- Joins a plate-carrying blade above a vehicle's deck to a slide below it.
- Datum: top centre of the slide's carriage, which is 20 mm wide, with M3 threads 3 mm deep, 10 mm apart lengthwise and 15 mm across.
- Deck slot: 172 x 8 mm, centred 21 mm to the right. The part travels 75 mm each way in it.
- Blade: underside 19 mm up, 3.4 mm holes 6 mm ahead and behind, 21 mm to the right.
- Belt clamp: bears on a face 24 mm to the right; screws 6 mm ahead and behind, 1 mm down. It pulls 6 N.
- Room: beside the slot, the deck comes down to 5.5 mm above the datum when the slide is raised.
- Spills run down through the slot. They must drip into a gutter 12.5 to 26 mm to the right, whose walls end 4 mm down, not onto the rail.
- Load: 1 kg, 95.5 mm ahead, on the rail's centreline.
- Dew, ethanol; 150 a year.

The slot lies beside the rail, so the part is a flat foot on the carriage with a neck at its right edge. It is milled from 6061 in one piece and anodised against spills.

The neck is 6 mm thick and 20 mm long. That leaves 1 mm on each side of the slot, and 1 mm at each end of the travel. At full reach, 1 kg twists the part's thinnest place, 20 x 2.95 mm between foot and neck, with 9.8 N x 95.5 mm = 937 N mm. That gives 937/(0.3 x 20 x 2.95²), about 18 MPa.

The foot is 5 mm thick and passes 0.5 mm under the deck when raised. Its four screws have button heads, 1.65 mm high and sunk 2.5 mm, so they stay below its top; cap heads, 3 mm high, would touch the deck.

Liquid that runs down the neck's inner side gathers in a round valley 3.2 mm deep, and so stays off the carriage. It leaves at the valley's ends and drips from a keel 3.5 mm deep, which lies over the gutter and clears its walls by 0.5 mm. Liquid on the neck's outer side lands on the belt clamp and may run past the gutter, which is to be tested. The keel also gives depth for the belt clamp's two M3 threads.

The model, in CadQuery:

```python
"""Carrier."""

import cadquery as cq

SLOT_Y = 21
M3 = 3
M3_CLEAR = 3.4
M3_BORE = 6
HOLE_DEPTH = 10
SIDES = [(i, j) for i in (-1, 1) for j in (-1, 1)]
SPATULA_Z = 114
GUIDE_H = 10
CAR_PITCH = (10, 15)
CAR_HOLES = [(i * CAR_PITCH[0] / 2, j * CAR_PITCH[1] / 2) for i, j in SIDES]
STAGE_TOP = 83
TRAY_T = 2
RAIL_Z = STAGE_TOP + TRAY_T
CARRIER_Z = RAIL_Z + GUIDE_H
CARRIER_L, CARRIER_T, CARRIER_SIDE, CARRIER_SINK, CARRIER_R, KEEL, KEEL_Y = 20, 5, 11.5, 2.5, 3.2, 3.5, 13.5
NECK_W, NECK_H, NECK_PITCH = 6, SPATULA_Z - CARRIER_Z, 12
NECK_IN, NECK_OUT = SLOT_Y - NECK_W / 2, SLOT_Y + NECK_W / 2
NECK_HOLES = [(i * NECK_PITCH / 2, SLOT_Y) for i in (-1, 1)]
CLAMP_HOLE_Z = -1
CLAMP_TAP = 8.5

# what runs down the neck gathers in the valley and drips off the keel
carrier = (
    cq.Workplane("YZ")
    .moveTo(-CARRIER_SIDE, 0)
    .lineTo(KEEL_Y - CARRIER_R, 0)
    .tangentArcPoint((KEEL_Y, -CARRIER_R), relative=False)
    .lineTo(KEEL_Y, -KEEL)
    .lineTo(NECK_OUT, -KEEL)
    .lineTo(NECK_OUT, NECK_H)
    .lineTo(NECK_IN, NECK_H)
    .lineTo(NECK_IN, CARRIER_T)
    .threePointArc((NECK_IN - CARRIER_R, CARRIER_T - CARRIER_R), (NECK_IN - 2 * CARRIER_R, CARRIER_T))
    .lineTo(-CARRIER_SIDE, CARRIER_T)
    .close()
    .extrude(CARRIER_L / 2, both=True)
)

carrier = (
    carrier.copyWorkplane(cq.Workplane("XY", origin=(0, 0, CARRIER_T)))
    .pushPoints(CAR_HOLES)
    .cboreHole(M3_CLEAR, M3_BORE, CARRIER_SINK)
)
carrier = (
    carrier.copyWorkplane(cq.Workplane("XY", origin=(0, 0, NECK_H)))
    .pushPoints(NECK_HOLES)
    .hole(M3, HOLE_DEPTH)
)
carrier = (
    carrier.copyWorkplane(cq.Workplane("ZX", origin=(0, NECK_OUT, CLAMP_HOLE_Z)))
    .rarray(1, NECK_PITCH, 1, 2)
    .hole(M3, CLAMP_TAP)
)

result = carrier
```
